- Carries the bearings of a gesturing robot arm, so that the servo behind it feels torque only.
- Datum: outer face of a 4 mm aluminium wall, outward positive.
- The wall has a 24.4 mm hole and three 3.4 mm holes on a 33 mm circle. Against its back lies the servo, 40 mm across, with M3 threads on the same circle.
- Arm hub: 12 mm journal; its flange begins at +21. A 1 mm circlip on the journal sits behind the inner bearing; the servo's face has an 18 mm recess there, 2 mm deep.
- Bearings: two sealed ones, 12 x 21 x 5 mm.
- Worst load: 40 N parallel to the axis, 314 mm from it.
- Slow swinging through 80°, indoors. 2,000 a year.

The pull tips the hub with 40 × 314 = 12.6 N·m, so the bearings belong as far apart as the room allows. A sleeve 23 mm long, from −3 to +20, puts their centres 18 mm apart and loads each with about 700 N.

It is turned from 6061-T6 bar. The seats are 20.99 mm for a light press, with lead-ins. Between them the bore drops to 18 mm, a 1.5 mm shoulder for each outer ring.

A 24 mm pilot enters the wall by 3 mm of its 4. Staying 1 mm short of the servo matters: the three screws then clamp flange, wall and servo, and not the sleeve's end.

The flange is 41 mm across and 4 thick. Prying about its edge, the tipping load puts under 300 N on any screw, which M3 holds easily. Its holes are drilled in a jig.

The part in CadQuery (millimetres):

```python
"""Shoulder sleeve, drawn with z outward from its inner end, which lies 3 behind the wall's outer face.
SLEEVE_OUT and SHOULDER_WALL count from a point on the axis 29 outside that face."""

import cadquery as cq

CLEAR = {2.9: 3.2, 3: 3.4, 3.5: 3.9, 4: 4.5, 4.2: 4.5, 5: 5.5, 6: 6.6, 8: 8.4}
SEAT_PRESS = 0.01
SLEEVE_PCD = 33
SHOULDER_BEARING, SLEEVE_OUT, SLEEVE_L, SHOULDER_WALL = (12, 21, 5), -9, 23, -29  # the sleeve ends 1 short of the servo, so their screws clamp the wall


def turned(profile):
    """A body turned about Z from its half section (radius, height)."""
    return cq.Workplane("XZ").polyline(profile).close().revolve(360, (0, 0, 0), (0, 1, 0))


SLEEVE_PILOT = 24
SLEEVE_FLANGE = (SLEEVE_L + SHOULDER_WALL - SLEEVE_OUT, 4)  # where it starts, and how thick it is
SLEEVE_OUTSIDE = [(SLEEVE_PILOT / 2 - 0.4, 0), (SLEEVE_PILOT / 2, 0.4), (SLEEVE_PILOT / 2, SLEEVE_FLANGE[0]), (20.5, SLEEVE_FLANGE[0]), (20.5, sum(SLEEVE_FLANGE)),
                  (13, sum(SLEEVE_FLANGE)), (13, SLEEVE_L - 0.5), (12.5, SLEEVE_L)]


def seats(bearing, length, through):
    """A bore with a bearing's seat and a lead-in at each end, from the bottom up."""
    r, w = (bearing[1] - SEAT_PRESS) / 2, bearing[2]
    return [(r + 0.3, 0), (r, 0.3), (r, w), (through / 2, w), (through / 2, length - w), (r, length - w), (r, length - 0.3), (r + 0.3, length)]


SLEEVE_INSIDE = seats(SHOULDER_BEARING, SLEEVE_L, 18)

bolts = cq.Workplane("XY").polarArray(SLEEVE_PCD / 2, 60, 360, 3).circle(CLEAR[3] / 2).extrude(SLEEVE_L)

result = turned(SLEEVE_OUTSIDE + SLEEVE_INSIDE[::-1]).cut(bolts)
```
